- Joins a painting robot's forearm to its elbow, and encloses three wrist drives against powder (IP65, purged).
- Origin: middle of the elbow axis; x across, y rearward, z up.
- Below, at z 72: two 20 mm ears at x ±83, each with M8 threads at y −45, 8 and 85 and an 8 mm dowel at y 50.
- Front, at y −110: forearm flange centred at z 130, with a 56 mm pilot and six M6 on a 68 mm circle.
- Drives: axes at z 130, x −95.6, 95.6 and 191.5. Their brackets stand at z 90 and y −60, −18 and −35, each on two M5 screws 82 mm apart. The rearmost motor ends at y 173. A fourth bracket, for the bearing at the shafts' tail, stands in the same way at x 0 and y 2.5.
- Encoder carrier: z 178, on two pillars at x ±35 and y 72, each with a 5 mm dowel between two M5 screws 30 mm apart. Stop block below: y 18, with M8 screws at x ±38 and 8 mm dowels at x ±14.
- Through the floor: M40 cable gland at x −184, y −34; M12 purge vent at x 240, y 130; 6 mm hole for an encoder lead at x 128, y −68.
- M5 earth screws: in the floor at x −184, y 30 and x −8, y 156; in the front at x −44, z 178.
- Belts and drives are fitted from above.
- Moment at the front flange: 380 N m repeated, 680 N m peak.
- 60 a year.

The shape is a wide tub with mounting places at many heights. Milling it from a block would waste most of the metal, and welding would soften it where the forearm pulls. At 60 a year a sand-casting pattern is reasonable, in A356 heat treated to T6.

The tub measures 505 × 296 × 116 mm, with 6 mm walls and 1.5° of draft. Rim and underside have 3 mm of stock for milling, and the nose about 4 mm at its centre. Inside, bosses and pillars stand under the screws, so only small pads need machining there.

The forearm's moment must get from the nose down to the ears. Thick knees and a gusset carry it, and the nose wall is at least 12 mm thick. I estimate 15 MPa for each 100 N m, so 57 MPa in repeated use. Fatigue strength is near 60 MPa, so this needs a life test.

The open top takes a flat lid on thirteen M4 screws.

The model, in CadQuery:

```python
"""Elbow housing. Cast, and heat treated to T6."""

import cadquery as cq
from math import cos, radians, sin, tan

FOREARM_RISE = 130
LEAD_IN = 0.5
PITCH = {3: 0.5, 4: 0.7, 5: 0.8, 6: 1, 8: 1.25, 10: 1.5, 12: 1.75, 16: 2}
CLEAR = {3: 3.4, 4: 4.5, 5: 5.5, 6: 6.6, 8: 9, 10: 11, 12: 13.5, 16: 17.5}
GLAND = dict(thread=40, hole=40.5, bore=32, body=56, high=36, tail=17)  # M40 x 1.5
EARTH = {"base": (10, 160), "turret": (-60, 205), "deck": (-12, -85), "forearm": (-184, 30), "tail": (-8, 156), "nose": (-44, 48), "link": (0, 34), "root": 975}
VENT = dict(thread=12, tail=10, cheek=(150, 680), elbow=(240, 130))
BELT_5M = dict(pitch=5, cord=0.57, groove=3.1, deep=2.15, tip=0.5, flank=7, back=1.7, wide=15, small=24, large=48, flange=42, flange_thick=1)
EAR = dict(inner=73, thick=20, radius=58, nose=70, tail=105, lever_tail=175, waist=18, screws=(-45, 8, 85), dowel=50)
ELBOW_DOG = dict(at=18, wide=106, thick=32, low=45, pad=(20, 22), screws=76, dowels=28, head_depth=9)  # hangs under the elbow housing
CAP = dict(d=76, high=22, room=46, deep=10, circle=62, head_depth=5, cable_at=5, cable_d=6)
TUB = dict(bottom=72, rim=188, wall=6, pads=82, knee_pads=89, soles=90, spot_face=6, front=-110, draft=1.5, stock=3, corner=14, edge=10, lid=3, gland=(-184, -34), lead=(128, -68), rib_top=110, ribs=(-150, -35, 35, 144))
KNEES = [(-106, -57, -73, 97), (60, 112, -32, 93), (-64, 64, -55, TUB["pads"]), (-112, -29, -32, 88), (29, 70, -36, 88)]
KNEE_FILLET = 4  # where the nose walls stand on the first three
KNEE_FILLET_REARS = (-85, -65, -65)  # the filleted edges lie in front of these
NOSE_WALLS = [(-58, 58, -98), (-130, -50, -90), (50, 130, -84), (71, 95, -70)]  # these rise to the rim
TUB_PLAN = [(-60, -109), (60, -109), (280, -55), (280, 186), (-225, 186), (-225, -68)]
LID_SCREWS = [(-70, -97), (70, -97), (165, -73), (270, -47), (271, 63), (270, 176), (144, 177), (35, 177), (-35, 177), (-150, 177), (-215, 176), (-216, 57), (-215, -60)]
BRACKET = dict(thick=12, half=32, foot=47, foot_high=10, screws=41, hole=7, corner=3.5, head_depth=5.5, gap=1, shoulder=33)
TAIL = dict(start=-8, thick=21)  # bracket of the bearing behind the three pulleys
WRIST_PULLEY = dict(hub=68, hub_long=8, turn_hub_long=16, wide=16, shoulder=30)
WRIST_DRIVES = {"roll": (-95.6, -84), "bend": (191.5, -59), "turn": (95.6, -42)}
CARRIER = dict(sole=178, thick=6, at=(35, 72), pillar=(12, 44), screws=30, slot=1)
ROOT_RING = dict(d=116, thick=8, pilot=56, pilot_high=6, spigot=90, room=80, long=50, circle=68, screws=6)


def polar(radius, angle, about=(0, 0)):
    return about[0] + radius * cos(radians(angle)), about[1] + radius * sin(radians(angle))


def circle_of(d, count, first=0, about=(0, 0)):
    return [polar(d / 2, first + 360 * k / count, about) for k in range(count)]


def on_top(points, z):
    """Mouths of holes in a face that looks up. A mouth's z points out of the metal, as a screw's does."""
    return cq.Workplane("XY", origin=(0, 0, z)).pushPoints(points)


def beneath(points, z):
    return cq.Workplane(cq.Plane((0, 0, z), (1, 0, 0), (0, 0, -1))).pushPoints([(x, -y) for x, y in points])


def on_nose(points):
    return cq.Workplane("XZ", origin=(0, TUB["front"], FOREARM_RISE)).pushPoints(points)


def drilled(body, mouths, d, depth):
    drill = cq.Solid.makeCylinder(d / 2, depth, cq.Vector(0, 0, -depth))
    return body.cut(mouths.eachpoint(lambda loc: drill.moved(loc), True).solids())


def tapped(body, mouths, d, depth):
    """Blind threads, with the tap drill's hole three pitches deeper."""
    body = drilled(body, mouths, round(d - PITCH[d], 1), depth + 3 * PITCH[d])
    return drilled(body, mouths, d, depth)


def seat(body, mouths, d, depth):
    """Reamed or bored holes with a lead-in."""
    cone = cq.Solid.makeCone(d / 2, d / 2 + LEAD_IN, LEAD_IN, cq.Vector(0, 0, -LEAD_IN))
    return drilled(body, mouths, d, depth).cut(mouths.eachpoint(lambda loc: cone.moved(loc), True).solids())


ELBOW_DOG_SCREWS, ELBOW_DOG_DOWELS = (circle_of(apart, 2, about=(0, ELBOW_DOG["at"])) for apart in (ELBOW_DOG["screws"], ELBOW_DOG["dowels"]))
EAR_MIDDLE = EAR["inner"] + EAR["thick"] / 2
KNEE_SCREWS, EAR_SCREWS = ([(way * EAR_MIDDLE, y) for way in (-1, 1) for y in row] for row in (EAR["screws"][:1], EAR["screws"][1:]))
EAR_DOWELS = [(way * EAR_MIDDLE, EAR["dowel"]) for way in (-1, 1)]
BRACKET_BACK = {axis: y + WRIST_PULLEY["wide"] + BELT_5M["flange_thick"] + BRACKET["gap"] + BRACKET["thick"] for axis, (_, y) in WRIST_DRIVES.items()}
BRACKET_SCREWS = [point for middle in [*[(x, BRACKET_BACK[axis] - BRACKET["thick"] / 2) for axis, (x, _) in WRIST_DRIVES.items()], (0, TAIL["start"] + TAIL["thick"] / 2)]
                  for point in circle_of(2 * BRACKET["screws"], 2, about=middle)]
CARRIER_DOWELS = circle_of(2 * CARRIER["at"][0], 2, about=(0, CARRIER["at"][1]))
CARRIER_SCREWS = [point for middle in CARRIER_DOWELS for point in circle_of(CARRIER["screws"], 2, 90, middle)]
ROOT_SCREWS = circle_of(ROOT_RING["circle"], ROOT_RING["screws"])


def tub_plan(inset):
    plan = cq.Wire.makePolygon([cq.Vector(x, y, 0) for x, y in TUB_PLAN], close=True)
    if inset:
        plan = plan.offset2D(-inset, "intersection")[0]
    return cq.Sketch().face(plan).vertices().fillet(max(TUB["corner"] - inset, 4))


def drafted(outline, start, end):
    """A cast form between two heights; outline gives its plan, drawn in by the draft that has run from the rim."""
    sections = [outline((TUB["rim"] - z) * tan(radians(TUB["draft"]))).moved(cq.Location(cq.Vector(0, 0, z))) for z in (start, end)]
    return cq.Workplane("XY").placeSketch(*sections).loft(ruled=True)


def oblong(x, y, wide, deep, corner):
    return cq.Sketch().rect(wide, deep).vertices().fillet(corner).moved(cq.Location(cq.Vector(x, y, 0)))


TUB_BOSSES = [(EAR_SCREWS + EAR_DOWELS + ELBOW_DOG_DOWELS, 20, TUB["pads"]), ([TUB["gland"]], 56, TUB["pads"]), ([EARTH["forearm"], EARTH["tail"]], 18, TUB["pads"]),
              ([VENT["elbow"]], 20, TUB["pads"]), (KNEE_SCREWS, 16, TUB["knee_pads"]), (BRACKET_SCREWS + ELBOW_DOG_SCREWS, 18, TUB["soles"])]
CAST_HEIGHTS = (TUB["bottom"] - TUB["stock"], TUB["rim"] + TUB["stock"])


def cast_boss(d, high, foot=2.5):
    """Stands on z = 0, with draft and a fillet at its foot."""
    side = d / 2 + (high - foot) * tan(radians(TUB["draft"]))
    return (
        cq.Workplane("XZ")
        .moveTo(side + foot - 0.5, 0)
        .radiusArc((side, foot), foot + 0.5)
        .lineTo(d / 2, high)
        .lineTo(0, high)
        .lineTo(0, -1)
        .lineTo(side + foot - 0.5, -1)
        .close()
        .revolve(360, (0, 0, 0), (0, 1, 0))
        .val()
    )


def elbow_core():
    """The room in the housing as cast, between its ribs and bosses."""
    (low, high), floor = CAST_HEIGHTS, TUB["bottom"] + TUB["wall"]
    room = drafted(lambda run: tub_plan(TUB["wall"] + run), floor, high + 1)
    for x in TUB["ribs"]:
        room = room.cut(drafted(lambda run: oblong(x, 120, 1 + 2 * run, 130 + 2 * run, run), low, TUB["rib_top"]))
    for left, right, rear, top in KNEES + [(*wall, high + 2) for wall in NOSE_WALLS]:
        room = room.cut(drafted(lambda run: oblong((left + right) / 2, TUB["front"], right - left + 2 * run, 2 * (rear - TUB["front"] + run), 5 + run), low, top))
    for (*_, top), rear in zip(KNEES, KNEE_FILLET_REARS):
        room = room.edges(cq.selectors.BoxSelector((-225, TUB["front"], top - 0.01), (280, rear, top + 0.01))).fillet(KNEE_FILLET)
    room = room.cut(drafted(lambda run: oblong(0, ELBOW_DOG["at"], 2 * (EAR_MIDDLE + run), ELBOW_DOG["thick"] + 2 * run, 5 + run), low, TUB["pads"]))
    for point in CARRIER_DOWELS:
        room = room.cut(drafted(lambda run: oblong(*point, *(size + 2 * run for size in CARRIER["pillar"]), 4 + run), low, CARRIER["sole"] + TUB["stock"]))
    room = room.edges("<Z").fillet(3)
    for points, d, top in [(LID_SCREWS, 15, high + 2), *[(points, d, top + TUB["stock"]) for points, d, top in TUB_BOSSES]]:
        boss = cast_boss(d, top - floor)
        room = room.cut(on_top(points, floor).eachpoint(lambda loc: boss.moved(loc), True).solids())
    return room


def elbow_form():
    """The outside as cast, parted at the rim, with stock on rim, underside and nose."""
    form = drafted(tub_plan, *CAST_HEIGHTS).edges("<Z").fillet(TUB["edge"])
    return form.union(drafted(lambda run: oblong(0, TUB["front"] + 4.5, ROOT_RING["d"] + 6 - 2 * run, 20 - 2 * run, 5 - run), *CAST_HEIGHTS))


form, core = elbow_form(), elbow_core()
machined = cq.Workplane("XY", origin=(0, TUB["front"], TUB["bottom"])).box(1000, 500, TUB["rim"] - TUB["bottom"], centered=(True, False, False))
housing = form.cut(core).intersect(machined)
for points, d, top in TUB_BOSSES:
    housing = drilled(housing, beneath(points, top), d + 1, TUB["spot_face"])
for points, d in ((KNEE_SCREWS + EAR_SCREWS, CLEAR[8]), ([EARTH["forearm"], EARTH["tail"]], 5), (ELBOW_DOG_SCREWS, 8),
                  ([TUB["gland"]], GLAND["hole"]), ([TUB["lead"]], CAP["cable_d"]), ([VENT["elbow"]], VENT["thread"])):
    housing = drilled(housing, beneath(points, TUB["bottom"]), d, TUB["soles"] - TUB["bottom"])
housing = housing.cut(on_top(CARRIER_DOWELS, CARRIER["sole"]).rect(*(size + 2 for size in CARRIER["pillar"])).extrude(TUB["rim"] - CARRIER["sole"]))
housing = tapped(housing, on_top(BRACKET_SCREWS, TUB["soles"]), 5, 11)
housing = tapped(housing, on_top(CARRIER_SCREWS, CARRIER["sole"]), 5, 12)
housing = drilled(housing, on_top(CARRIER_DOWELS, CARRIER["sole"]), 5, 5.5)
housing = seat(housing, beneath(EAR_DOWELS + ELBOW_DOG_DOWELS, TUB["bottom"]), 8, TUB["pads"] - TUB["bottom"])
housing = drilled(housing, on_nose([EARTH["nose"]]), 5, 16)
housing = tapped(housing, on_top(LID_SCREWS, TUB["rim"]), 4, 10)
housing = seat(housing, on_nose([(0, 0)]), ROOT_RING["pilot"], 16)
housing = drilled(housing, on_nose(ROOT_SCREWS), 6, 16)

result = housing
```
